We need a folding blade for a two-bladed rotor that turns anticlockwise seen from above. The rotor is 456 mm across.

The blade swings on a steel pin, 5.97 mm across, whose axis is parallel to the shaft and 11 mm from it. Between the washers the blade has 7 mm of height at the pin. The washers are 12 mm across. It must swing about 95° each way, until its root meets a screw head beside the shaft.

Two blades lift 28 N together at 5,500 rpm, and loaded hover runs near 3,800 rpm. The controller allows 6,200 rpm at most, and the pull on the pin should stay near 900 N there. Students will break blades, so a spare has to be cheap and must match its partner in weight. The first sets alone take 600 a year.

Cheap, matching spares in these numbers justify a mould. Glass-filled nylon gives the stiffness, and blades are paired by weight afterwards.

The pitch is 165 mm, so twist falls from about 19° at the widest chord to under 7° at the tip. The chord is widest, 55 mm, at 66 mm from the pin and narrows to 8 mm. The flat root is 4.4 mm thick and the aerofoil thins from about 4.0 to 1.2 mm, which keeps mass near the root: about 23 g, with its centre 92 mm from the shaft. At 6,200 rpm that gives 0.023 x 0.092 x 649² = about 900 N.

The eye is 18.5 mm across, with a 12 mm boss 7 mm thick. Beside the hole 70 mm² remains, a mean of 13 MPa before stress concentration. The smallest section near the root lies just beyond it, at about 48 mm²: 900/48 = 19 MPa. The hole is moulded at 5.7 mm and reamed to 6.03 mm for a true fit. Sections are stacked at 65% of the chord, so that the blade's own pull counters the bending and twist from lift.

The model, in CadQuery:

```python
"""Blade CCW."""

from math import atan, cos, pi, sin
import cadquery as cq

PROP_D, PROP_PITCH = 456, 165
BLADE_PIVOT = 11
BLADE_ROOT_D, BLADE_ROOT_T, BLADE_ROOT_W, BLADE_ROOT_L, BLADE_ROOT_R = 18.5, 4.4, 15, 16, 3
BLADE_BOSS_D, BLADE_BOSS_T = 12, 7
BLADE_HOLE = 6.03
BLADE_EDGE, BLADE_CAMBER = 0.9, 0.04
BLADE_STACK = 0.65  # of the chord, where each section crosses the pivot's plane: the blade's own pull then offsets the bending and twist of its thrust
BLADE_L = PROP_D / 2 - BLADE_PIVOT
BLADE_ROWS = [  # span from the pivot, chord, leading edge, nominal thickness (the section reaches 91 to 97% of it), share of the full twist
    (12, 14, 7, 4.2, 0), (22, 19, 8.5, 4.4, 0.08), (34, 29, 10, 4.4, 0.45), (48, 43, 11, 4.4, 0.8), (66, 55, 12.5, 4.2, 1),
    (88, 48, 12.5, 3.6, 1), (115, 37, 12, 3, 1), (145, 28, 11, 2.4, 1), (175, 21, 10, 1.9, 1), (200, 16, 8.5, 1.5, 1), (BLADE_L, 8, 3, 1.2, 1)]


def blade_points(row, hand, face):
    """An aerofoil's upper face (1), lower face (-1) or camber line (0), from the leading edge back."""
    span, chord, lead, thick, share = row
    twist = share * atan(PROP_PITCH / (2 * pi * (span + BLADE_PIVOT)))
    points = []
    for u in (0, 0.04, 0.14, 0.3, 0.5, 0.7, 0.87, 1):
        swell = 2.6 * u ** 0.55 * (1 - u) / 1.07
        camber = 4 * share * BLADE_CAMBER * chord * u * (1 - u)
        y = lead - u * chord * cos(twist)
        points.append((span, hand * y, (BLADE_STACK - u) * chord * sin(twist) + camber + face * (BLADE_EDGE + (thick - BLADE_EDGE) * swell) / 2))
    return points


def blade_curve(row, hand, face):
    points = [cq.Vector(*p) for p in blade_points(row, hand, face)]
    return cq.Edge.makeSpline(points, parameters=list(range(8)))


hand = 1
hole = BLADE_HOLE

sections = []
for row in BLADE_ROWS:
    upper, lower = blade_curve(row, hand, 1), blade_curve(row, hand, -1)
    sections.append(cq.Wire.assembleEdges([
        upper,
        cq.Edge.makeLine(upper.endPoint(), lower.endPoint()),
        lower,
        cq.Edge.makeLine(lower.startPoint(), upper.startPoint()),
    ]))
blade = cq.Workplane(obj=cq.Solid.makeLoft(sections))

root = (
    cq.Workplane("XY")
    .circle(BLADE_ROOT_D / 2)
    .extrude(BLADE_ROOT_T / 2, both=True)
    .union(cq.Workplane("XY").box(BLADE_ROOT_L, BLADE_ROOT_W, BLADE_ROOT_T, centered=(False, True, True)))
    .edges("|Z").edges("<X")
    .fillet(BLADE_ROOT_R)
)
boss = cq.Workplane("XY").circle(BLADE_BOSS_D / 2).extrude(BLADE_BOSS_T / 2, both=True)
bore = cq.Workplane("XY").circle(hole / 2).extrude(BLADE_BOSS_T, both=True)

result = blade.union(root).union(boss).cut(bore)
```
